Between two drawer bays of a vanity, a short upright ties the front top rail to the lower front rail. Design that upright. Sizes are from its centre line and its front face.

- The rails are 298 mm apart and 50 mm wide. Each has two 10 mm bores, 11 mm either side of centre and 12 mm behind the front face.
- A continuous board, 22 mm thick and 125 mm high, passes directly under the top rail. Its front is 23 mm behind the front face.
- A partition meets the rear, 50 mm behind the front face. Its 10 mm tongue, centred 1 mm to the right, reaches 4.5 mm forward over the full height.
- Loads: 1,000 N down from the top rail, or about 550 N of pull from the lower rail when both drawers are open and full.
- Painted, in a damp room; 300 a year.

The difficulty is a beam that must pass through without being cut. I saw the stile from 50 mm square mahogany, 298 mm long, and rout its rear away by 27 mm over the top 125 mm. That leaves 23 mm in front of the board and 5 mm behind it for the partition's tongue.

The 10 mm dowel bores sit 12 mm behind the front face. In the thinned part they keep 7 mm of wood in front and 6 mm behind. They are 21 mm deep at both ends. Pulled with 550 N, two dowels glued over 20 mm each see about 0.4 MPa in the glue.

Below the lap, a groove 10.2 mm wide and 5 mm deep takes the partition. The thinned section of 23 x 50 mm, less its two bores, carries 1,000 N at 1 MPa.

CAD program (OpenSCAD, mm):

```openscad
// Front stile. The origin is on the floor, under the middle of the section: the front face is at y = -25, the lower end at z = 499.

$fn = 96;

HEIGHT = 838; // from the floor to the top of the top rail
POST = 50;
EASE = 1.5;
RAIL_H = 41;
BAY_H = 298;
BAY_Z = HEIGHT - RAIL_H - BAY_H;
PLAY = 0.2; // play across a groove
GROOVE = 5;
DOWEL_D = 10;
DOWEL_L = 40;
GLUE_ROOM = 1;
UPRIGHT_DOWELS = [[-11, -13], [11, -13]];
PANEL_T = 12;
PANEL_TONGUE = 10;
PARTITION_Y = (PANEL_TONGUE - PANEL_T) / 2; // the tongue, from the stile's centre line, positive to the left
APRON_H = 125;
BORDER_T = 5;
FRONT_PANEL_T = 18;
FRONT_T = FRONT_PANEL_T + BORDER_T;
EPS = 0.01;

module upright(foot, length) {
    translate([0, 0, foot])
        linear_extrude(length)
            offset(r = EASE)
                square(POST - 2 * EASE, center = true);
}

// reaches depth to either side of the joint at z
module upright_dowels(z, depth) {
    for (p = UPRIGHT_DOWELS)
        translate([p[0], p[1], z])
            cylinder(d = DOWEL_D, h = 2 * depth, center = true);
}

module upright_groove() {
    width = PANEL_TONGUE + PLAY;
    translate([-PARTITION_Y - width / 2, POST / 2 - GROOVE, BAY_Z - EPS])
        cube([width, GROOVE + EPS, BAY_H + 2 * EPS]);
}

module apron_lap() {
    translate([-POST / 2 - EPS, FRONT_T - POST / 2, BAY_Z + BAY_H - APRON_H])
        cube([POST + 2 * EPS, POST - FRONT_T + EPS, APRON_H + EPS]);
}

dowel_depth = DOWEL_L / 2 + GLUE_ROOM;

difference() {
    upright(BAY_Z, BAY_H);
    upright_groove();
    apron_lap();
    upright_dowels(BAY_Z, dowel_depth);
    upright_dowels(BAY_Z + BAY_H, dowel_depth);
}
```
